A red reflector sits low on the right rear of a delivery robot so that people behind notice it in a dim corridor. It fills a notch in the base's 3 mm shell. Seen from the rear, the notch runs from about 122 to 186 mm right of the middle and up to 74 mm above the floor; a separate trim closes it below at 56 mm. The shell there curves round the vertical axis at about 238 mm radius, and the notch's sides run straight to the rear, as the shell leaves its mould. The lens should sit flush, show no fixing, and survive bumps from luggage. Order quantity is 1,000 a year.

The shell's notch has sides parallel to the rearward direction, so the lens is drawn the same way, with 0.6 degrees of draft. It then slides in from inside the shell until it is flush, with about 0.2 mm round its sides and top.

Nothing may show outside, so it is held by a brim behind the wall: 3 mm thick, starting 3.1 mm under the skin, and reaching up to 80 mm height. That gives a strip of about 6 mm above the notch to bond to the shell's back, with 0.1 mm for adhesive. A blow from outside pulls at that glue joint, so it has to be tested, with the push on the lens's lower edge, which nothing backs; the body itself is 4 mm thick. Luggage sets the brim's thickness: taken as flat, it is bent by 440 N on that edge, 18 mm below its root, to 440 × 18 / (77 × 3² / 6) = 69 N/mm², about all that acrylic bears. A brim of 1.5 mm would be there at 110 N. It starts only at 70 mm height, so that the body behind the visible face gets no thick lump that sinks.

Red acrylic carries the colour right through, so a scratch does not bare another colour, as it would in paint. The double curve needs a mould, and the hidden brim takes the gate.

With a smooth back the lens would be no reflector: its outer face stands 31 to 51 degrees off the rearward line, so it would throw light from behind off to the side and let the rest into the dark base. Its back therefore has seven rows of moulded corner-cube prisms about 2 mm across, standing up to 2.2 mm behind the 4 mm body up to 70 mm height, with their axes turned 15 degrees outward from the rear, as the light runs inside the acrylic. Seen from above they form a stair of right angles, with one flank of each step grooved at 90 degrees, so the mould's core draws off them straight forward; only the rows' narrow level ledges have no draft. The prisms reflect against air, so glue and paint must stay off them.

CAD program (CadQuery, mm):

```python
"""Right lens."""

import math
import cadquery as cq

WALL = 3
BOND = 0.1
BASE_R, BELLY_Z, BASE_CROWN = 250, 185, 600
TRIM_TOP = 56
LENS_Y, LENS_TOP = (122, 186), 74
LENS_BRIM, BRIM_T, BRIM_FOOT = 6, 3, 70
CUBE, CUBE_AXIS = 2, 15  # the corner cubes' size, and how far their axes turn outward from the rear


def skin(depth, z):
    """The point (r, z) that lies depth under the base's skin at height z."""
    return (BASE_R - BASE_CROWN + math.sqrt((BASE_CROWN - depth) ** 2 - (z - BELLY_Z) ** 2), z)


def base_layer(outer, inner, z0=20, z1=230, start=61, arc=360):
    mid = (z0 + z1) / 2
    return (
        cq.Workplane("XZ")
        .moveTo(*skin(outer, z0))
        .threePointArc(skin(outer, mid), skin(outer, z1))
        .lineTo(*skin(inner, z1))
        .threePointArc(skin(inner, mid), skin(inner, z0))
        .close()
        .revolve(arc, (0, 0, 0), (0, 1, 0))
        .rotate((0, 0, 0), (0, 0, 1), start)
    )


def lens_window(side, less=0):
    y0, y1, z0, z1 = LENS_Y[0] + less, LENS_Y[1] - less, TRIM_TOP - 1.2 + 5 * less, LENS_TOP + 0.5 - less
    corners = [(side * y0, z0), (side * y1, z0), (side * (y1 + 2), z1), (side * (y0 + 2), z1)]
    profile = (
        cq.Sketch()
        .polygon([*corners, corners[0]])
        .vertices(cq.selectors.NearestToPointSelector((*corners[2], 0)))
        .fillet(11)
        .reset()
        .vertices(cq.selectors.NearestToPointSelector((*corners[3], 0)))
        .fillet(3)
        .reset()
    )
    return cq.Workplane("YZ").workplane(offset=130).placeSketch(profile).extrude(85, taper=0.6)


def polar(r, angle):
    return (r * math.cos(math.radians(angle)), r * math.sin(math.radians(angle)))


def cube_row(side, r):
    """A level row of corner cubes with its tips at z = 0: a stair of right angles in plan, which recedes at 45 degrees above and below."""
    u, v = polar(1, side * (CUBE_AXIS - 35.26))  # a groove's middle plane lies 35.26 degrees off the cube's axis
    bends = [polar(r, side * (30 + 26 * k / 48)) for k in range(49)]
    stair = [bends[0]]
    for (x0, y0), (x1, y1) in zip(bends, bends[1:]):
        run = (x1 - x0) * u + (y1 - y0) * v
        stair += [(x0 + run * u, y0 + run * v), (x1, y1)]
    outer_edge = [polar(r + 2.5, side * a) for a in (56, 50, 43, 36, 30)]  # its outer edge ends inside the lens's body
    outline = cq.Wire.makePolygon([cq.Vector(x, y, 0) for x, y in stair + outer_edge], close=True)
    plan = cq.Face.makeFromWires(outline)
    lower, upper = [
        cq.Solid.extrudeLinear(plan, cq.Vector(u, v, way) * (CUBE / 2 + 0.05)) for way in (-1, 1)
    ]
    return cq.Workplane(obj=lower).union(cq.Workplane(obj=upper))


side = 1

y0, y1 = LENS_Y
sweep = dict(start=side * 42 - 18, arc=36)
tips = [BRIM_FOOT - 0.8 - CUBE * k for k in range(7)]  # the rows' heights; the top row runs into the brim
cubes = cube_row(side, skin(WALL + 2, tips[0] - CUBE / 2)[0])
rows = cq.Workplane("XY").pushPoints(
    [(*polar(skin(0, z)[0] - skin(0, tips[0])[0], side * 43), z) for z in tips]  # each row follows the skin
).eachpoint(lambda loc: cubes.val().moved(loc))

brim = base_layer(WALL + BOND, WALL + BOND + BRIM_T, BRIM_FOOT, LENS_TOP + LENS_BRIM, **sweep).intersect(
    cq.Workplane("YZ")
    .polyline([(side * (y0 + 4), 50), (side * (y1 - 3), 50), (side * (y1 - 3), 90), (side * (y0 + 4), 90)])
    .close()
    .extrude(300)
)

result = (
    base_layer(0, WALL + 1, **sweep)
    .union(rows)
    .intersect(lens_window(side, 0.2))
    .union(brim)
)
```
